At the top of a rover's mast, a camera with lamp tilts from 25° down to 40° up, and this part is the body that carries it between two fixed cheeks 42 mm apart. Measured from the tilt axis and the mid-plane, the fixed housing leaves a radius of 38 mm. The camera block is 34 mm wide, 38 high and 15 deep, with its back 14 mm ahead of the axis. A small servo rides along and turns the whole against its own fixed horn: its case reaches from 10 mm ahead of the axis to 24 behind, 10 above and below, and from 8 mm left to 14 right, with the horn out to 17 on the right. On the left a fixed 14 mm pin on the axis reaches in to 12.3 mm from the mid-plane. Two 4 mm leads go down into the mast. Two are needed a year.

Pockets open to the front, to both sides and downward, in a body the size of a fist. Milling would need a new set-up for each; printing in PA12 powder makes them in one go, with no mould.

The outside is a drum of 36 mm radius and 40 mm width, which clears the housing by 2 mm all round and each cheek by 1 mm. Its front is cut flat, 28 mm ahead of the axis, and the camera stands 1 mm out of it. Both pockets have 0.3 mm of play at their sides. Between camera and servo 3.7 mm of wall remains, and 4 mm between the servo and the hole for the pin.

That hole is 14.4 mm wide and 8 deep, so PA12 turns on the pin with 0.2 mm of play all round. Below, a 10 mm wide slot opens like a fan toward the rim, so that the leads hang free as the drum tilts.

CAD program (CadQuery, mm):

```python
"""Lamp drum."""

import math

import cadquery as cq

SLOT_HALF = 21
DRUM_R = 36

TRUNNION_D = 14
DRUM_HALF, LAMP_FACE, LAMP = SLOT_HALF - 1, -28, (14, 34, 38)
SERVO = (-10, 24, 10)
SERVO_Y = (-8, 14)

face_half = math.sqrt(DRUM_R**2 - LAMP_FACE**2)

drum = (
    cq.Workplane("XZ")
    .moveTo(LAMP_FACE, -face_half)
    .threePointArc((DRUM_R, 0), (LAMP_FACE, face_half))
    .close()
    .extrude(DRUM_HALF, both=True)
)

lamp_pocket = (
    cq.Workplane("XY")
    .box(LAMP[0], LAMP[1] + 0.6, LAMP[2] + 0.6, centered=(False, True, True))
    .translate((LAMP_FACE, 0, 0))
)

servo_pocket = (
    cq.Workplane("XY")
    .box(
        SERVO[1] - SERVO[0] + 0.6,
        DRUM_HALF - SERVO_Y[0],
        2 * (SERVO[2] + 0.3),
        centered=(False, False, True),
    )
    .translate((SERVO[0] - 0.3, SERVO_Y[0], 0))
)

trunnion_bore = (
    cq.Workplane("XZ", origin=(0, -DRUM_HALF, 0))
    .circle((TRUNNION_D + 0.4) / 2)
    .extrude(-8)
)

# cable way
cable_way = (
    cq.Workplane("XZ")
    .polyline(
        [
            (LAMP_FACE + LAMP[0] - 1, -14),
            (LAMP_FACE + LAMP[0] - 1, -DRUM_R),
            (28, -DRUM_R),
            (8, -SERVO[2] + 1),
            (-4, -SERVO[2] + 1),
            (-4, -14),
        ]
    )
    .close()
    .extrude(5, both=True)
)

result = drum.cut(lamp_pocket).cut(servo_pocket).cut(trunnion_bore).cut(cable_way)
```
